Inside a force sensor, 24 strain gauges with two fine wires each have to be joined into six full bridges, at 5 V and 14 mA a bridge. The circuit board that does this drops down a 40 mm bore and stands on three spacers, 5 mm across, on a 24 mm circle at 0°, 120° and 240°, held by M2.5 screws with 4.7 mm heads. The gauges sit on six struts, at 30° and every 60° from there, which lean 38° to one side and the other by turns; each of a strut's two flanks bears two gauges, one above the other. The wires are 0.25 mm thick and arrive from the rim in three groups of eight gauges, centred on 60°, 180° and 300°. A keyed pin header in the middle, 2 by 12 pins at 1.27 mm pitch with its long side at right angles to the 0° line, leads everything out. The yearly number is five, and the air inside can turn damp.

What shapes this board is 48 wire ends that must be soldered by hand near its rim. It is 1.6 mm FR4, etched and routed to outline.

The body is a 33 mm circle with three lobes out to 38 mm, which clear the bore by 1 mm. Each lobe is centred on a group of wires and spans 68°, enough for eight gauges at 8° steps. The two wires of a gauge go into 0.5 mm holes one behind the other, at 17.4 and 15.9 mm from the centre. The outer row would miss a plain 33 mm circle; on the lobe it keeps 1.35 mm to the edge.

Three 2.7 mm holes match the spacers. The header's 24 holes, 0.65 mm each, lie in the centre, and its 3.4 mm wide body passes the nearest screw heads with about 2.7 mm to spare. Once wired, the board is coated against damp.

The model, in build123d:

```python
"""Bridge board."""

import math
from build123d import *

STRUT_LEAN = 38
STRUT_ANGLES = range(30, 360, 60)
PCB_T, PCB_D, LOBE_D, LOBE_SPAN, LOBE_EDGE, LOBE_ANGLES = 1.6, 33, 38, 68, 1, (60, 180, 300)
SPACER_R = 12
SPACER_ANGLES = (0, 120, 240)
PCB_HOLE = 2.7
PAD_RADII, PAD_STEP, PAD_HOLE = (17.4, 15.9), 8, 0.5  # the two wire holes of a gauge; degrees between gauges
HEADER_PITCH, HEADER_ROWS, HEADER_HOLE = 1.27, 12, 0.65


def polar(radius, angle, z=0):
    return Vector(radius * math.cos(math.radians(angle)), radius * math.sin(math.radians(angle)), z)


SPACERS = [polar(SPACER_R, a) for a in SPACER_ANGLES]


def lean(k):
    """The struts lean to and fro."""
    return STRUT_LEAN * (-1) ** k


def pad_angle(k, side, level):
    """Where the wires of the gauge at this level, on this side of strut k, enter the bridge board; each lobe serves two struts."""
    way = 1 if lean(k) > 0 else -1
    return LOBE_ANGLES[k // 2] - way * PAD_STEP * (2 - side * way - level / 2)


GAUGES = {"Axial gauge": 1, "Cross gauge": -1}  # the level of each on its flank
FLANKS = [(k, side) for k in range(len(STRUT_ANGLES)) for side in (1, -1)]

with BuildPart() as pcb:
    with BuildSketch() as outline:
        for angle in LOBE_ANGLES:
            Polygon((0, 0), *(polar(LOBE_D, angle + side * LOBE_SPAN / 2) for side in (-1, 1)), align=None)
        Circle(LOBE_D / 2, mode=Mode.INTERSECT)
        Circle(PCB_D / 2)
        fillet(outline.vertices().filter_by(lambda v: abs(v.Y) > 1), LOBE_EDGE)
        with Locations(*SPACERS):
            Circle(PCB_HOLE / 2, mode=Mode.SUBTRACT)
        with Locations(*(polar(r, pad_angle(*flank, level)) for flank in FLANKS for level in GAUGES.values() for r in PAD_RADII)):
            Circle(PAD_HOLE / 2, mode=Mode.SUBTRACT)
        with GridLocations(HEADER_PITCH, HEADER_PITCH, 2, HEADER_ROWS):
            Circle(HEADER_HOLE / 2, mode=Mode.SUBTRACT)
    extrude(amount=PCB_T)

result = pcb.part
```
